Behind a hatch in its right side, a delivery vehicle has its charging inlet, and the recess that holds it all is to be designed for 200 vehicles a year. The skin is 4 mm thick and leans inward by 3 degrees toward its top, with an opening 188 mm wide, 276 mm high and 11 mm in its corners; measured from the opening's centre and the skin's outer face, the hatch turns on two 4 mm pins, 32 mm long, along an upright axis 80 mm forward and 9 mm deep, with its ears' outer faces 116.5 mm above and below the centre, and a push latch with an M10 neck sits 70 mm rearward, its head 41.5 mm above its seat, where it meets a plate 2.5 mm deep. The inlet has an M22 neck and a cap 60 mm across; users push plugs in by hand, in sun and rain. The hatch opens by 103 degrees, where the well must stop it.

The latch sets the depth: 41.5 mm of latch below a plate at 2.5 mm puts the floor at 44 mm. The inlet goes through this floor near the middle in a 22.3 mm hole, the latch in one of 10.3 mm.

A deep box with a flange is a natural moulding, and ASA stands up to sun. Walls and floor are 2.5 mm. They taper by 2 degrees, so the part leaves a plain two-part mould. Inner corners have R1.5 and outer floor edges R4, which keeps the wall even.

The flange reaches 8 to 9 mm beyond the opening and is bonded behind the skin.

Each hinge pin needs two supports. A 3 mm rib stands just outside each of the hatch's ears, and the well's wall behind it holds the pin's other end. Both are drilled 3.9 mm after moulding for a press fit, which saves side cores. The ribs' forward ends stop the open hatch.

The inlet is used in rain, and without a drain, water that passes the hatch would have to be wiped out. The skin leans by 3 degrees and the lower wall tapers by only 2, so this wall falls 1 degree toward the floor, or 0.7 mm over its 40 mm; the skin's edge stands 0.5 mm above it, and about 1.2 mm of water would stay. So an 8 mm hole goes through the middle of the lower wall, its centre 12 mm from the floor, drilled like the pins' holes. Nearer the floor, the rounded outer edge would leave no flat for the 20 mm flange of the spigot that is bonded on outside. The hole's edge is 8 mm from the floor, so at 1 degree only 0.14 mm of water stays beside it.

A hose leads the water from the spigot out under the vehicle. It has to pass the deck below the well, so a 20 mm hole with a grommet is asked of the deck's designer, 460 mm to the right of the vehicle's middle and in line with the opening's centre. The liner of the front wheel's arch lies about 55 mm below the deck there and falls forward. So the hose ends 25 mm below the deck, well clear of the tyre, and the liner sheds the water ahead of the wheel.

The model, in CadQuery:

```python
"""Charge well. The origin is the opening's centre on the skin's outer face; x points forward, y up along the skin and z out of it."""

import cadquery as cq

WALL = 4
BOND = 0.15
SIDES = {1: "left", -1: "right"}
HATCH_HOLE = (188, 276, 11)
CORNER_R, RIB_R = 1.5, 0.8  # in the mouldings: between two walls, and at a rib's root
PANEL_HOLE = 22.3  # IEC 60947 22 mm
HATCH_PIVOT = (80, -9)
WELL_DEPTH = 44
WELL_WALL = 2.5
WELL_FLANGE = 2
DRAIN_HOLE, DRAIN_AT = 8, (0, 12 - WELL_DEPTH)  # x, z in the lower wall; a spigot with a 20 mm flange is bonded on outside


def centred(w, h, r):
    return cq.Sketch().rect(w, h).vertices().fillet(r)


def downward(z):
    """A workplane at a height that faces into the well."""
    return cq.Workplane(cq.Plane(origin=(0, 0, z), xDir=(1, 0, 0), normal=(0, 0, -1)))


def edges_within(x, y, z):
    """Selects the edges at a height that lie within +-x and +-y."""
    return cq.selectors.BoxSelector((-x, -y, z - 0.1), (x, y, z + 0.1), boundingbox=True)


def charge_well_blank():
    w, h, r = HATCH_HOLE
    u, top = HATCH_PIVOT[0], -WALL - BOND

    body = (
        downward(top)
        .placeSketch(centred(w + 8, h + 6, r + 3))
        .extrude(WELL_DEPTH + WELL_WALL + top, taper=2)
        .faces("<Z")
        .edges()
        .fillet(CORNER_R + WELL_WALL)
    )
    flange = downward(top).placeSketch(centred(w + 18, h + 16, r + 8)).extrude(WELL_FLANGE)
    body = body.union(flange)
    body = body.edges(edges_within(w / 2 + 6, h / 2 + 5, top - WELL_FLANGE)).fillet(CORNER_R)

    pocket = (
        downward(-WALL)
        .placeSketch(centred(w + 3, h + 1, r))
        .extrude(WELL_DEPTH - WALL, taper=2)
        .faces("<Z")
        .edges()
        .fillet(CORNER_R)
    )
    body = body.cut(pocket)

    # pivot ribs
    ribs = (
        cq.Workplane("XY", origin=(0, 0, -WELL_DEPTH))
        .pushPoints([(u - 11.45, s * 118.5) for s in SIDES])
        .rect(33.1, 3)
        .extrude(WELL_DEPTH + top, taper=0.7)
    )
    body = body.union(ribs)
    body = body.edges(edges_within(u + 8, 125, -WELL_DEPTH)).fillet(RIB_R)

    body = body.cut(cq.Workplane("XY").center(0, 20).circle(PANEL_HOLE / 2).extrude(-60))
    return body.cut(cq.Workplane("XY").center(-70, 0).circle(10.3 / 2).extrude(-60))


pivot_bore = cq.Workplane("XZ").center(*HATCH_PIVOT).circle(3.9 / 2).extrude(HATCH_HOLE[1], both=True)
drain_bore = (
    cq.Workplane("XZ", origin=(0, 5 - HATCH_HOLE[1] / 2, 0))  # this plane faces down
    .center(*DRAIN_AT)
    .circle(DRAIN_HOLE / 2)
    .extrude(10)
)

result = charge_well_blank().cut(pivot_bore).cut(drain_bore)
```
